People near a laboratory robot read its state from a glowing band round the wrist, just behind the tool. The band has to shine evenly, without visible points of light.

- Datum: the wrist housing's end face, 88 mm across. A spigot of 74 mm stands 14 mm out of it, followed by a fixed flange of 74 mm.
- The light source is a ring, 79.9 mm outside, 76.4 mm inside and 12 mm long, from 12 to 24 mm out.
- Its two leads, 1.6 mm thick, enter the housing 38.9 mm from the axis, 6° apart.
- The turning tool flange, 84 mm across, begins at 31.35 mm. It must stay free. Only a felt ring glued to it, 83 mm outside, 76 mm inside and 1.5 mm thick, rubs on the light ring's end and closes the gap.
- Wiped with disinfectant; carries no load.
- 120 a year.

An even glow asks for a thick diffusing wall over the light, and a round part at 120 a year asks for no mould. The ring is turned from cast opal acrylic tube, and its two lead holes are drilled in a jig. Alcohol can craze acrylic, so the disinfectant must be tried.

Outside it is 87 mm, just inside the housing's 88 mm, so no edge stands proud. It is 30 mm long and ends 1.35 mm before the turning flange, so the 1.5 mm felt is squeezed by a tenth against its end. 

The bore has two steps. The first 4 mm are 74.2 mm wide and centre the ring on the spigot, where it is glued. Beyond, at 80 mm, the light source slides in with 0.05 mm all round and is bonded there, behind 3.5 mm of opal wall. So close to the wall, its LEDs can still show as points if they stand further apart than the wall is thick, so the glow must be tried on a lit sample before the first batch. The same step leaves a 3 mm channel round the spigot for the leads. They go on through two 2 mm holes in the 4 mm floor, in line with those in the housing.

The part in build123d (millimetres):

```python
"""Light ring."""

from functools import cache
from types import SimpleNamespace as Sizes
from build123d import *

OUTPUT_T = 4
BRAKE_FLANGE = 2
LIGHT_RING_D, LIGHT_RING_BORE, LIGHT_RING_L = 87, 80, 30
RING_LEAD_R, RING_LEAD_D, RING_LEAD_ANGLES = 38.9, 2, (-3, 3)  # the leads are sealed in their holes with silicone
SIGNAL_PIN = (2, 1.5, 0.8)
HEAVY, MIDDLE, THIN = Sizes(core=3.4, pad=4.6, hole=3), Sizes(core=2.4, pad=3.2, hole=1.9), Sizes(core=1.6, pad=2.4, hole=1.4)
WAVE_H = 1.5  # a wave washer as fitted; free, it stands 3 high
LARGE = Sizes(
    name="Large", frame=25, rated=87, peak=204, amps=20, kt=0.17, ohms=0.35, grams=(1428, 420, 200, 164, 168, 120, 360),
    flange=115, flange_t=9, pcd=102, bolts=12, bolt=4, bolt_l=20, body=90, depth=27.5, out_z=21, out_d=76, out_pcd=57, outs=12, out_m=4, bore=29, shaft=35, in_d=42, in_z=-33.5, in_pcd=35.5,
    motor=85, stack=13, winding=5.5, gap_d=63, rotor_bore=51, rim=2.2, stack_z=-35, torque=1.4, seat_l=20,
    bearing=("6805", 25, 37, 7), shoulder=28, tube=20, pilot=32, web=7, brake=(71, 19, 3.2), brake_watts=9, post_pcd=78, post=27, lead_r=37.8, bush=(16, 12, 24), ring=36, ring_grams=10, board=86, board_hole=20,
    steady=("6704", 20, 27, 4), wave=(31, 0.4, 60), dowel=5, lead=4, bridge=1.8, bus=HEAVY, onward=MIDDLE, fuse=20, guide=(12, 9, 25), coupler=("Bus coupler", 36))
MEDIUM = Sizes(
    name="Medium", frame=20, rated=52, peak=107, amps=15, kt=0.13, ohms=0.5, grams=(938, 276, 120, 89, 103, 72, 170),
    flange=95, flange_t=8, pcd=84, bolts=12, bolt=3, bolt_l=18, body=74, depth=25.5, out_z=19, out_d=62, out_pcd=46, outs=8, out_m=4, bore=21, shaft=26, in_d=34, in_z=-31.5, in_pcd=27.5,
    motor=70, stack=10, winding=5, gap_d=51, rotor_bore=40, rim=2, stack_z=-32.5, torque=0.75, seat_l=16,
    bearing=("6804", 20, 32, 7), shoulder=21.6, tube=15, pilot=26, web=7, brake=(52, 14, 1.3), brake_watts=6, post_pcd=60, post=22, lead_r=29, bush=(12, 12, 17), ring=36, ring_grams=10, board=70, board_hole=20,
    steady=("6702", 15, 21, 4), wave=(26.4, 0.4, 50), dowel=4, lead=3.5, bridge=1, bus=MIDDLE, onward=THIN, fuse=10, guide=(10, 6.5, 21), coupler=("Bus coupler", 37))
SMALL = Sizes(
    name="Small", frame=14, rated=10, peak=36, amps=10, kt=0.07, ohms=0.8, grams=(483, 142, 74, 40, 43, 33, 70),
    flange=74, flange_t=7, pcd=64, bolts=8, bolt=3, bolt_l=16, body=54, depth=26, out_z=19, out_d=45, out_pcd=34, outs=8, out_m=3, bore=14, shaft=18, in_d=27, in_z=-32.5, in_pcd=20.5,
    motor=50, stack=8, winding=4, gap_d=35, rotor_bore=26, rim=1.6, stack_z=-36, torque=0.25, seat_l=16,
    bearing=("6801", 12, 21, 5), shoulder=14.4, tube=8, pilot=16, web=8.5, brake=(34, 12, 0.3), brake_watts=6, post_pcd=42, post=20, lead_r=20.5, bush=(5, 5, 10), ring=22, ring_grams=4, board=52, board_hole=9,
    steady=("MR128", 8, 12, 3.5), wave=(17, 0.3, 30), dowel=3, lead=3, bridge=1, bus=THIN, onward=None, fuse=0, guide=(5, 6.5, 13.5), coupler=("Wrist coupler", 35))
for j in (LARGE, MEDIUM, SMALL):
    j.case = j.body + 4
    j.wall_z = j.stack_z - j.stack - j.winding - 1.5  # inner face of the case's rear wall
    j.rear_z = j.wall_z - j.bearing[3] - WAVE_H
    j.seat_z = j.in_z - j.seat_l + 3.5  # the rotor's seat ends here
    j.steady_z = j.seat_z + 3.5
    j.ring_z = j.rear_z - j.brake[1] - 4  # end of the rotor shaft
    j.flats, j.flats_z = j.bearing[1] - 1, j.rear_z - 0.5  # across the shaft's two flats, and where they end
    j.board_z = j.rear_z - BRAKE_FLANGE - j.post
    j.link_z = j.out_z + OUTPUT_T  # the next link bears here
    j.spread = (SIGNAL_PIN[0] + SIGNAL_PIN[1] + j.bus.pad) / 2 + 0.5  # of a lead's power holes, from the middle of its four signal holes
    j.saddle = j.guide[1] + 0.5  # the cable guide's top, over the board
DOWN = (Align.CENTER, Align.CENTER, Align.MAX)


def on(frame, places):
    return [frame * place for place in places]


def holes(places, d, depth):
    with Locations(*places):
        Cylinder(d / 2, depth, align=DOWN, mode=Mode.SUBTRACT)


def turned(profile, mode=Mode.ADD, at=Location()):
    """Revolves an outline of (diameter, z) about the z axis of a place."""
    outline = Face(Wire.make_polygon([(d / 2, 0, z) for d, z in profile]))
    add(at * Solid.revolve(outline, 360, Axis.Z), mode=mode)


LEAD_HOLES = [Rot(0, 0, angle) * Pos(0, RING_LEAD_R) for angle in RING_LEAD_ANGLES]


@cache
def make_light_ring():
    with BuildPart() as ring:
        turned([(SMALL.flange + 1.2, 0), (LIGHT_RING_D - 1, 0), (LIGHT_RING_D, 0.5), (LIGHT_RING_D, LIGHT_RING_L - 2), (LIGHT_RING_D - 4, LIGHT_RING_L), (LIGHT_RING_BORE, LIGHT_RING_L), (LIGHT_RING_BORE, 4), (SMALL.flange + 0.2, 4), (SMALL.flange + 0.2, 0.5)])
        holes(on(Pos(0, 0, 4), LEAD_HOLES), RING_LEAD_D, 4)
    return ring.part


result = make_light_ring()
```
